A racing quadcopter needs a 5 inch (127 mm) propeller that turns clockwise seen from above. Datum: the motor's seat face, on the rotor's axis.

- Motor: the seat is 11 mm across. A 5 mm shaft stands 14.5 mm above it. The top 7 mm is taken by an M5 nut with an 11 mm flange, which clamps the hub.
- Thrust: 12 N at no more than 30,000 rpm, with at most 0.15 N m.
- Flight speed: 28 m/s.
- The craft's deck has an edge 65.7 mm from the axis, 5 to 7 mm above the seat. The blades may not touch it at full speed, also after weeks in damp air.
- Blades hit grass and gates; pilots change them often.
- 6,000 a year.

At 30,000 rpm the tips run at 200 m/s, and only 2.2 mm separates them from the deck. So the material must hardly stretch or swell. PA6-GF30 does both far less than plain nylon, and it moulds well at this volume.

Three blades reach 12 N at an estimated 26,800 rpm and 0.125 N m. The pitch is 2π x 45 x tan 19.5° = 100 mm, or 45 m/s at that speed, which leaves slip above 28 m/s. Seen from above, the blade is widest near its middle, 14.4 mm. Thickness falls from 3.5 mm at the root, where the pull is greatest, to 0.8 mm at the tip. Leading edges run out to 0.3 mm and trailing edges to 0.6 mm, so that the melt fills them. An 0.8 mm fillet blends each blade into the hub.

The hub is 7.5 mm high, all that the nut leaves. Six blind pockets from below leave walls of about 1.2 mm inside and outside them, against sink marks. The bore is the gate, then reamed to 5 mm.

The model, in CadQuery:

```python
"""Propeller CW."""

import math
import cadquery as cq

HUB_D, HUB_H, HUB_BORE, HUB_DRAFT, BLADES = 13.5, 7.5, 5, 0.5, 3
HUB_POCKET_R, HUB_POCKET_D, HUB_POCKET_H = 4.6, 1.8, 5
BLADE_ROWS = [  # radius, leading edge, trailing edge, height of the leading edge, pitch angle, thickness; the root lies in line with the blade's pull
    (3.5, 4.8, -4.2, 4.6, 18, 3.5), (6.5, 5, -4.2, 4.8, 20, 3.5), (9, 5.5, -4.2, 5.1, 23, 3.1), (13, 6.9, -4.2, 5.7, 26, 2.3), (20, 8.7, -4.7, 6.4, 27, 1.7), (29, 9.8, -4.6, 6.7, 25, 1.5),
    (37, 9.8, -3.9, 6.6, 22.5, 1.35), (45, 9, -3, 6.3, 19.5, 1.2), (52, 7.4, -2.2, 5.9, 17, 1.05), (57, 5.6, -1.7, 5.5, 16, 0.9), (61, 3.2, -1.2, 5, 15, 0.85), (63.5, 0.8, -0.9, 4.4, 14, 0.8)]
CAMBER, EDGE_LAND, ROOT_BLEND = 0.025, 0.3, 0.8
TRAILING_LAND = 0.6  # trailing edge and tip are thick enough for the melt to fill them


def mean_line(blade_row, hand):
    """Points (x, y, z) along a blade section's cambered middle from leading to trailing edge, each with the thickness there."""
    r, lead, trail, height, pitch, thick = blade_row
    chord, points = lead - trail, []
    for t in (0, 0.06, 0.18, 0.35, 0.55, 0.78, 1):
        z = height - t * chord * math.tan(math.radians(pitch)) + 4 * CAMBER * chord * t * (1 - t)
        land = max(EDGE_LAND if t < 1 / 3 else TRAILING_LAND, thick / 2 - 2 * EDGE_LAND)  # the edges thicken toward the hub
        fullness = 2.6 * math.sqrt(t) * (1 - t)
        points.append((cq.Vector(r, hand * (lead - t * chord), z), (land + (thick - land) * fullness) / math.cos(math.radians(pitch))))
    return points


def blade_section(blade_row, hand):
    back, face = ([p + cq.Vector(0, 0, side * thick / 2) for p, thick in mean_line(blade_row, hand)] for side in (1, -1))
    steps = list(range(len(back)))
    return cq.Wire.assembleEdges([
        cq.Edge.makeSpline(back, parameters=steps), cq.Edge.makeLine(back[-1], face[-1]),
        cq.Edge.makeSpline(face[::-1], parameters=steps), cq.Edge.makeLine(face[0], back[0])])


hand = -1

blade = cq.Workplane(obj=cq.Solid.makeLoft([blade_section(blade_row, hand) for blade_row in BLADE_ROWS]))
lean = HUB_H * math.tan(math.radians(HUB_DRAFT))
prop = (
    cq.Workplane("XZ")
    .polyline([(0, 0), (-HUB_D / 2, 0), (lean - HUB_D / 2, HUB_H), (0, HUB_H)])
    .close()
    .revolve(360, (0, 0, 0), (0, 1, 0))
)
for i in range(BLADES):
    prop = prop.union(blade.rotate((0, 0, 0), (0, 0, 1), i * 360 / BLADES))
prop = prop.faces("%CONE").edges("not(%CIRCLE or %LINE)").fillet(ROOT_BLEND)
prop = prop.faces(">Z").edges("%CIRCLE").fillet(0.5)
prop = prop.cut(cq.Workplane("XY").circle(HUB_BORE / 2).extrude(HUB_H))

pocket = cq.Solid.makeCone(HUB_POCKET_D / 2, HUB_POCKET_D / 2 - 0.1, HUB_POCKET_H)
pockets = (
    cq.Workplane("XY")
    .polarArray(HUB_POCKET_R, 90 / BLADES, 360, 2 * BLADES)
    .eachpoint(lambda loc: pocket.moved(loc), True)
)
result = prop.cut(pockets)
```
